The fixed core of a drone's outrunner motor: it holds the stator outside and both shaft bearings inside. Quantity: 600 a year.

Heights are from the mounting deck's top face, on the rotor's axis.
- Deck: 3 mm thick, with a 34 mm hole and four M4 clearance holes on a 50 mm circle. Screws come from below.
- Bearings: two 6001 (12 × 28 × 8), the lower from 1 to 9 mm, the upper from 37 to 45. The lower one takes the lift, upward. A wave washer under the upper one needs 1.5 mm of height.
- A spacer of 16 mm diameter joins the inner rings.
- Stator: bore 38 mm, from 22 to 42 mm, bonded on. Its windings hang down to 17.5 mm, outside 33 mm radius.
- The spinning bell begins at 48 mm.

Peak thrust is 160 N and peak torque 7 N m. The windings run warm. Every gram counts.

Bearing seats and stator seat must share one axis, so the part is turned from 6061-T6 and its flange is milled afterwards.

The lower bearing is pressed in from below against a shoulder, which takes the lift directly. The upper seat is a sliding fit, so the wave washer can preload both bearings before that ring is bonded.

Outside, a 1 mm ledge at 22 mm sets the stator's height. Peak torque loads its bond by only 7,000 / (2π × 19² × 20) = 0.15 MPa.

The flange is 7 mm thick, for the M4 threads. Each screw sees 40 N of lift and 70 N of shear, so a full disc isn't needed: it is milled back to 20.5 mm radius between four lugs, 10 mm wide. Between the bearings the bore is relieved to 32.6 mm, which leaves a wall of 2.7 mm under the stator. A short pilot centres the foot in the deck.

CAD program (OpenSCAD, mm):

```openscad
// Motor foot, about the rotor's axis. The deck's top face lies at z = 13, so heights here are 13 mm more than in the brief.

$fn = 96;
eps = 0.01;

POD_TOP = 13;
FOOT_PILOT = 34;
FOOT_CIRCLE = 50;
FOOT_FLANGE = 20;
STATOR_BORE = 38;
BEARING = [12, 28, 8];
LOWER_BEARING = 14;
UPPER_BEARING = 50;
STATOR_LOW = 35;
TOWER_TOP = UPPER_BEARING + BEARING[2];
BOND_PLAY = 0.05;
TOWER_R = (STATOR_BORE - BOND_PLAY) / 2;
FOOT_OUTSIDE = [
    [FOOT_PILOT / 2 - 0.5, 10],
    [FOOT_PILOT / 2 - 0.025, 10.5],
    [FOOT_PILOT / 2 - 0.025, POD_TOP],
    [31, POD_TOP],
    [31, FOOT_FLANGE],
    [20, FOOT_FLANGE],
    [20, STATOR_LOW],
    [TOWER_R, STATOR_LOW],
    [TOWER_R, TOWER_TOP - 1],
    [STATOR_BORE / 2 - 0.5, TOWER_TOP]
];
BEARING_SEAT = BEARING[1] / 2 - 0.006;
SLIDING_SEAT = BEARING[1] / 2 + 0.015;
WAVE_ROOM = 1.5;
FOOT_INSIDE = [
    [14.5, 10],
    [BEARING_SEAT, 10.5],
    [BEARING_SEAT, LOWER_BEARING + BEARING[2]],
    [12.5, LOWER_BEARING + BEARING[2]],
    [12.5, UPPER_BEARING - WAVE_ROOM],
    [SLIDING_SEAT, UPPER_BEARING - WAVE_ROOM],
    [SLIDING_SEAT, TOWER_TOP - 0.5],
    [14.5, TOWER_TOP]
];
FOOT_RELIEF = [16.3, 25, 45.5];  // radius, from and to
// the flange is milled away to this radius, between four lugs of this width
FOOT_RING = 20.5;
FOOT_LUG = 10;

module foot_outline() {
    offset(r = -5.5) offset(delta = 5.5) {
        circle(FOOT_RING);
        for (turn = [45, 135])
            rotate(turn)
                hull()
                    for (side = [-1, 1])
                        translate([side * FOOT_CIRCLE / 2, 0])
                            circle(d = FOOT_LUG);
    }
}

module foot() {
    difference() {
        intersection() {
            rotate_extrude()
                polygon(concat(FOOT_OUTSIDE,
                               [for (i = [len(FOOT_INSIDE) - 1 : -1 : 0]) FOOT_INSIDE[i]]));
            linear_extrude(TOWER_TOP + eps)
                foot_outline();
        }
        translate([0, 0, FOOT_RELIEF[1]])
            cylinder(r = FOOT_RELIEF[0], h = FOOT_RELIEF[2] - FOOT_RELIEF[1]);
        for (turn = [45 : 90 : 315])
            rotate(turn)
                translate([FOOT_CIRCLE / 2, 0, POD_TOP - eps])
                    cylinder(d = 4, h = FOOT_FLANGE - POD_TOP + 2 * eps);
    }
}

foot();
```
